- Covers the brush unit at the front of a floor robot. Cleaners remove it by hand to reach the brush. A stop button on top of the robot cuts the drive to brush, wheels and lift.
- Datum: the floor under the wheel axle, on the centreline. The hood meets the body 186 mm ahead.
- Brush unit: 470 mm wide, reaching 403 mm ahead and 175 mm high when raised.
- Bumper bar: comes back to 465 mm ahead. Its tabs, 368 mm wide and up to 43 mm high, pass under the front.
- Distance sensors in rubber sleeves: three of 21 mm looking ahead, 173 mm high and 138 mm apart; two of 30 mm in the corners, 230 mm out, 404 mm ahead, 178 mm high. They share one lead, which plugs in on the frame.
- A scanner 60 mm wide stands 242 mm ahead and looks out above 239 mm.
- The frame offers M4 threads 250 mm out, 220 mm ahead, 183 mm high, and 30 N magnets 186 mm out, 60 mm high in front. The magnets pull on steel discs, 16 mm across and 1 mm thick, stuck inside the hood.
- At most 560 mm wide. Knocks daily. 200 a year.

The hood is a large open shell that will be knocked and replaced, so I vacuum-form it in black ABS over one cheap tool. The walls are drawn 3 mm thick, but the sheet must start thicker. With 50 mm held flat all round the tool, about 0.24 m² of sheet stretches to 0.51 m², so 3 mm would thin to 1.4 mm. I start from 6 mm, which leaves 2.8 mm on average and less in the low corners.

Forming sets the shape. Every wall leans inward toward the top: the front by 6.6°, the lower flanks by 2.9°. The outer edges are rounded to 14 mm, which helps the sheet to stretch and softens knocks. The hood is 536 mm wide, and its front stands 460 mm ahead, clear of the bumper when pressed.

The openings are cut afterwards. A gap 376 mm wide in front, cut up to 48 mm above the floor, lets the bumper's tabs move. A notch 66 mm wide in the top clears the scanner. Sensor holes of 25 and 34 mm leave room for the rubber sleeves.

For removal, one thumb screw goes through each flank, and the front is held by the magnets alone. A cleaner who forgets the stop button would reach a live brush, so a safety switch senses that the hood is off. Its coded magnet, 36 x 26 x 13 mm, is riveted inside the front on the centreline, 120 mm high, through two 4.1 mm holes 22 mm apart. I ask the frame's designer for the switch itself, with its face 428 mm ahead and its two contacts in series with the stop button's. The front leans, so the gap is 5 mm in the middle and 7 mm at the lower edge, and the switch must close at 8 mm on the steel frame. Until it is fitted, nothing senses that the hood is off, and the stop button must be pressed first. Two screws out, and the hood tilts and draws forward. The sensors' lead is unplugged before the hood is carried away.

CAD program (CadQuery, mm):

```python
"""Hood."""

import cadquery as cq

SIDES = (1, -1)
CLEAR = {3: 3.4, 4: 4.5, 5: 5.5, 6: 6.6}  # clearance holes, ISO 273
WALL = 3  # formed ABS shells
WASHER_GAP = 1.2  # a rubber washer of 1.5, drawn down
HOOD_Z, HOOD_R, HOOD_REAR, HOOD_GAP = 27, 14, -186, (188, 48)
HOOD_FRONT = ((0, -460, HOOD_Z), (0, -1, 0.115))
HOOD_CORNER = ((238, -426, HOOD_Z), (0.72, -0.69, 0.14))
HOOD_FLANK = ((263, -250, 115), (1, 0, 0.19))
HOOD_FACES = [
    HOOD_FRONT, HOOD_CORNER, HOOD_FLANK,
    ((268, -250, HOOD_Z), (1, 0, 0.05)),  # lower flank
    ((0, -350, 226), (0, -0.04, 1)),  # top
    ((0, -438, 209), (0, -0.38, 1)),  # brow
    ((230, -250, 229), (0.8, -0.06, 0.6)),  # shoulder
]
PAD_FACES = [((0, -310, 235), (0, -0.03, 1)), ((0, -364, 226), (0, -0.7, 1)), ((168, -300, 228), (0.7, -0.1, 1)), ((138, -352, 226), (0.5, -0.5, 1))]
SCANNER_NOTCH = (33, -246)
SONAR_X = 138
SONAR_Z = 173
SONAR_HOLE = 25
CORNER_SONAR = (230, -404, 178)
CORNER_SONAR_HOLE = 34
HOOD_SCREW_FLANK = (250, -220, 183)
SWITCH_RIVET, SWITCH_RIVET_HOLE = (11, -449, 120), 4.1  # 4 mm blind rivets hold the safety switch's coded magnet


def facing(point, way):
    return cq.Workplane(cq.Plane(cq.Vector(point), None, cq.Vector(way)))


def block(width, ys, zs):
    """A box between these coordinates, centred across the hood."""
    return (
        cq.Workplane("XY")
        .box(width, ys[1] - ys[0], zs[1] - zs[0], centered=(True, False, False))
        .translate((0, ys[0], zs[0]))
    )


def on_hood(face, point, side=1, lift=0):
    """A workplane on a face of the hood; side -1 gives the twin on the other side."""
    plane = facing(*face).plane
    at = cq.Vector(point).projectToPlane(plane) + plane.zDir * lift
    way = plane.zDir
    return facing((side * at.x, at.y, at.z), (side * way.x, way.y, way.z))


def holes(places, d, depth=14):
    """A cutter under each screw's head."""
    cutters = cq.Workplane("XY")
    for at in places:
        cutters.add(at.workplane(offset=1).circle(d / 2).extrude(-depth - 1).val())
    return cutters.combine()


def faceted(faces, depth, room):
    """A body between flat faces, each given for the left half, with all edges rounded; depth sinks its surface."""
    core = block(*room)
    for (x, y, z), (i, j, k) in faces:
        for s in SIDES if i else (1,):
            outside = (
                facing((s * x, y, z), (s * i, j, k))
                .workplane(offset=-HOOD_R)
                .rect(2000, 2000)
                .extrude(1000)
            )
            core = core.cut(outside)
    return core.union(core.shell(HOOD_R - depth, kind="arc"))


def hood_body(depth):
    body = faceted(HOOD_FACES, depth, (700, (-550, HOOD_REAR + 16), (0, 300)))
    pad = faceted(PAD_FACES, depth, (500, (-450, HOOD_REAR + 10), (198, 300)))
    return body.union(pad)


SONARS = [on_hood(HOOD_FRONT, (x, -443, SONAR_Z)) for x in (-SONAR_X, 0, SONAR_X)]
CORNER_SONARS = [on_hood(HOOD_CORNER, CORNER_SONAR, s) for s in SIDES]
HOOD_SCREWS = [on_hood(HOOD_FLANK, HOOD_SCREW_FLANK, s, WASHER_GAP) for s in SIDES]
SWITCH_RIVETS = [on_hood(HOOD_FRONT, SWITCH_RIVET, s) for s in SIDES]

notch = block(2 * SCANNER_NOTCH[0], (SCANNER_NOTCH[1], 0), (200, 300)).edges("|Z").fillet(6)
gap = block(2 * HOOD_GAP[0], (-480, -440), (0, HOOD_GAP[1])).edges("|Y").fillet(6)  # over the bumper's tabs

hood = (
    hood_body(0)
    .cut(hood_body(WALL))
    .intersect(block(600, (-500, HOOD_REAR), (HOOD_Z, 300)))
    .cut(notch)
    .cut(gap)
    .cut(holes(SONARS, SONAR_HOLE, 6))
    .cut(holes(CORNER_SONARS, CORNER_SONAR_HOLE, 6))
    .cut(holes(HOOD_SCREWS, CLEAR[5], 8))
    .cut(holes(SWITCH_RIVETS, SWITCH_RIVET_HOLE, 6))
)

result = hood
```
